The camera cradle of a drone's gimbal tilts between two supports. A motor drives one side, and this part holds the free bearing on the other.

Datum: tilt axis at the part's inner face, x away from the camera, y aft.
- Bearing 688 (8 x 16 x 5) sits flush with the inner face. Its outer ring must float along the axis on a wave washer, 15.6 x 12.8, which works at 0.9 mm high and presses with up to 20 N.
- The part ends on a flat bar at y = 65, 28 mm high. Through the bar come M3 screws at z = ±5 and 3 mm dowels at z = ±10.5, all at x = 3.5.
- A cable with a plug 4 mm square and 18 long must pass through to the outer side, between bearing and bar, and back in along the tilt axis, through the hollow pin that carries the bearing.
- Radial load: 13 N at 3 g.
- Quantity: 50 a year.

The forces are small, so the seats set the size. Bearing and washer need 5 + 0.9 = 5.9 mm of depth. A plate 7 mm thick leaves a 1.1 mm rim behind the washer, with a 12.8 mm hole through it, by which the cable comes back in. The seat is 0.02 mm over the ring, so that the ring can float.

In plan the arm widens from an 11 mm radius round the bearing to the bar's 28 mm. A slot, 32 x 10 mm, lets the cable and its plug through. The washer's push bends the two strips beside it: 20 N x 47 mm over 139 mm³ is about 7 MPa.

The end is tapped for the M3 screws and reamed for the dowels, which bring this bearing into line with the driven side. The arm is milled from 6061, and its seat is bored from the inner face in the same set-up as the outline.

CAD program (build123d, mm):

```python
"""Idler arm. Its inner face lies on x = 0."""

from build123d import *

FOOT = (Align.CENTER, Align.CENTER, Align.MIN)
FORE = (0, -1, 0)
RIGHT = (1, 0, 0)
PITCH = {2: 0.4, 2.5: 0.45, 3: 0.5, 4: 0.7}  # ISO 261 coarse
PIN_PRESS = -0.02
DOWEL = (3, 8)
LEAD = 0.4  # lead-in chamfer of seats and journals
BEARING_688 = (8, 10.6, 16, 5)
RING_SLIP = 0.02
BAR_Y = 65
BAR_H = 28
END_SCREWS = (-5, 5)
END_DOWELS = (-10.5, 10.5)
END_DOWEL_DEPTH = 6
TILT_ROOM = (18, BAR_Y - 9)
IDLER_T = 7
IDLER_R = 11
IDLER_TAP = 7
IDLER_SLOT_Y = 36
IDLER_SLOT = (32, 10)
WAVE_WASHER, WAVE_HEIGHT = (15.6, 12.8, 0.2), 0.9  # the idler's outer ring floats on it, and it preloads both tilt bearings


def hole(at, along, d, depth):
    with Locations(Plane(at, z_dir=along)):
        Cylinder(d / 2, depth, align=FOOT, mode=Mode.SUBTRACT)


def drilled(at, along, d, depth):
    """A blind hole that ends in the drill's point."""
    hole(at, along, d, depth)
    with Locations(Plane(at, z_dir=along).offset(depth)):
        Cone(d / 2, 0, 0.3 * d, align=FOOT, mode=Mode.SUBTRACT)


def tapped(at, along, d, depth):
    """A blind thread, with the tap drill's run-on under it."""
    hole(at, along, d, depth)
    hole(at, along, d - PITCH[d], depth + 3 * PITCH[d])


def lead_in(at, along, rim_d):
    with Locations(Plane(at, z_dir=along)):
        Cone(rim_d / 2, rim_d / 2 - 1, 1, align=FOOT, mode=Mode.SUBTRACT)


def round_holes(points, d, mode=Mode.SUBTRACT):
    with Locations(*points):
        Circle(d / 2, mode=mode)


def outline(points):
    with BuildLine() as line:
        Polyline(*points, close=True)
    make_face(line.edges())


IDLER_RING_SEAT = (BEARING_688[2] + RING_SLIP, BEARING_688[3] + WAVE_HEIGHT)
IDLER_END_SCREWS, IDLER_END_DOWELS = ([(IDLER_T / 2, BAR_Y, z) for z in row] for row in (END_SCREWS, END_DOWELS))

lower, upper = ([(0, s * IDLER_R), (TILT_ROOM[1], s * BAR_H / 2), (BAR_Y, s * BAR_H / 2)] for s in (-1, 1))
with BuildPart() as arm:
    with BuildSketch(Plane.YZ):
        Circle(IDLER_R)
        outline(lower + upper[::-1])
        round_holes([(0, 0)], WAVE_WASHER[1])
        with Locations((IDLER_SLOT_Y, 0)):  # the camera's loom passes here
            SlotOverall(*IDLER_SLOT, mode=Mode.SUBTRACT)
    extrude(amount=IDLER_T)
    hole((0, 0, 0), RIGHT, *IDLER_RING_SEAT)
    lead_in((0, 0, 0), RIGHT, IDLER_RING_SEAT[0] + 2 * LEAD)
    for mouth in IDLER_END_SCREWS:
        tapped(mouth, FORE, 3, IDLER_TAP)
    for mouth in IDLER_END_DOWELS:
        drilled(mouth, FORE, DOWEL[0] + PIN_PRESS, END_DOWEL_DEPTH)

result = arm.part
```
